Two lengthwise plates carry the ribs of a mammoth's back and pass a child's push into the decks below. You are designing that plate; 40,000 a year.

Coordinates: y backward from the front legs' axis, z up from the ground. It rests on three levels:

- a key's head at z = 115.5, from y = −1 to 11
- a shoulder deck at z = 106, up to y = 41
- a hip deck at z = 89.5, free from y = 47 backward to 101, with a slot 9.9 × 2.9 mm, lengthwise, centred at y = 75

Four crosswise ribs, 3 mm thick, come down onto it at y = 12.7, 42.7, 65.8 and 86.8 and must seat at z = 124, 117, 106 and 98. The back's line falls from hump to rump. A box stands close against the inner face, so nothing may stick out sideways. Load: 15 N from above. No glue.

Since the load comes from above and there are decks below, the plate is supported nearly everywhere. Its lower edge is stepped to follow the three levels, and it bridges only the 6 mm between the decks. At the rib slot there, 11 mm of wood remain, and 15 N over that gap gives under 1 MPa.

That makes 3 mm plywood ample. It is flat on both faces, as the box beside it requires, and routed to one outline. Four slots, 2.9 mm wide, open upward at the given seats, so that the ribs press in from above and hold the plates upright.

One 10 mm tab in the hip deck fixes it lengthwise. The front end only rests on the key, 0.3 mm clear behind it, so the buyer has a single tab to aim. The top follows the back from about 138 at the hump down to the hip deck at the rump.

CAD program (build123d, mm):

```python
"""Stringer, drawn lying flat: x here is the brief's y (backward), and y here is its z (up)."""

from build123d import *

PLY = 3
TIGHT = 0.1  # slots and mortises are this much under the thickness that the sheet is sanded to
SLOT = PLY - TIGHT
RELIEF_R = 0.8  # a 1.5 cutter clears each square inside corner
UP = 90
DOWN = -90
RIB_Y = (12.7, 42.7, 65.8, 86.8)
HIP_DECK_Z = 88
SHOULDER_DECK_Z = 104.5
HIP_TOP = HIP_DECK_Z + PLY / 2
SHOULDER_TOP = SHOULDER_DECK_Z + PLY / 2
STRINGER_TAB_Y = 75
DECK_TAB = 10
SHOULDER_KEY_TOP = 115.5
STRINGER_SEAT_Z = (124, 117, 106, 98)
SOUND_Y = (45, 85)


def outline(*runs):
    """A face through points: a list of points is a smooth curve, and all else is joined by straight lines."""
    runs = [run if isinstance(run, list) else [run] for run in runs]
    edges = []
    for run, following in zip(runs, runs[1:] + runs[:1]):
        if len(run) > 2:
            edges.append(Edge.make_spline([Vector(p) for p in run]))
        elif len(run) == 2:
            edges.append(Edge.make_line(*run))
        if run[-1] != following[0]:
            edges.append(Edge.make_line(run[-1], following[0]))
    face = Face(Wire(edges))
    return face if face.normal_at().Z > 0 else -face


def cut_slot(seat, way, length=60):
    """A slot for a crossing plate, from its seat out through the edge."""
    with Locations(Location(seat, way)):
        Rectangle(length, SLOT, align=(Align.MIN, Align.CENTER), mode=Mode.SUBTRACT)


def add_tabs(roots, width, way, length=PLY):
    """Tabs that stand out from an edge, with their tips rounded as a lead-in."""
    with Locations(*[Location(root, way) for root in roots]):
        RectangleRounded(2 * length, width, 0.6)


def relieve_corners(sketch):
    """Clears out each square inside corner, so that the piece that meets it can seat."""
    face, centres = sketch.faces()[0], []
    lines = face.edges().filter_by(GeomType.LINE)
    for corner in map(Vector, face.vertices()):
        ways = [(line @ 0.5 - corner).normalized() for line in lines if min((line @ end - corner).length for end in (0, 1)) < 1e-5]
        if len(ways) == 2 and abs(ways[0].dot(ways[1])) < 0.3 and not face.is_inside(corner + (ways[0] + ways[1]) * 0.1):
            centres.append(corner + (ways[0] + ways[1]).normalized() * (RELIEF_R - 0.03))
    if centres:
        with Locations(*centres):
            Circle(RELIEF_R, mode=Mode.SUBTRACT)


with BuildPart() as stringer:
    with BuildSketch() as plate:
        add(outline([(-1, SHOULDER_KEY_TOP), (-0.8, 127), (2, 134.7), (9, 138.3), (16, 138), (24, 134), (31, 129.3), (37, 127.3), (44, 127.2), (52, 123), (58, 121), (66, 120), (74, 116), (80, 110.7), (86, 107.5), (93, 104), (99, 97), (101, HIP_TOP)],
                    (SOUND_Y[0] + 2, HIP_TOP), (SOUND_Y[0] + 2, SHOULDER_TOP), (11.3, SHOULDER_TOP), (11.3, SHOULDER_KEY_TOP)))
        add_tabs([(STRINGER_TAB_Y, HIP_TOP)], DECK_TAB, DOWN)
        for y, seat in zip(RIB_Y, STRINGER_SEAT_Z):
            cut_slot((y, seat), UP)
        relieve_corners(plate)
    extrude(amount=PLY / 2, both=True)

result = stringer.part
```
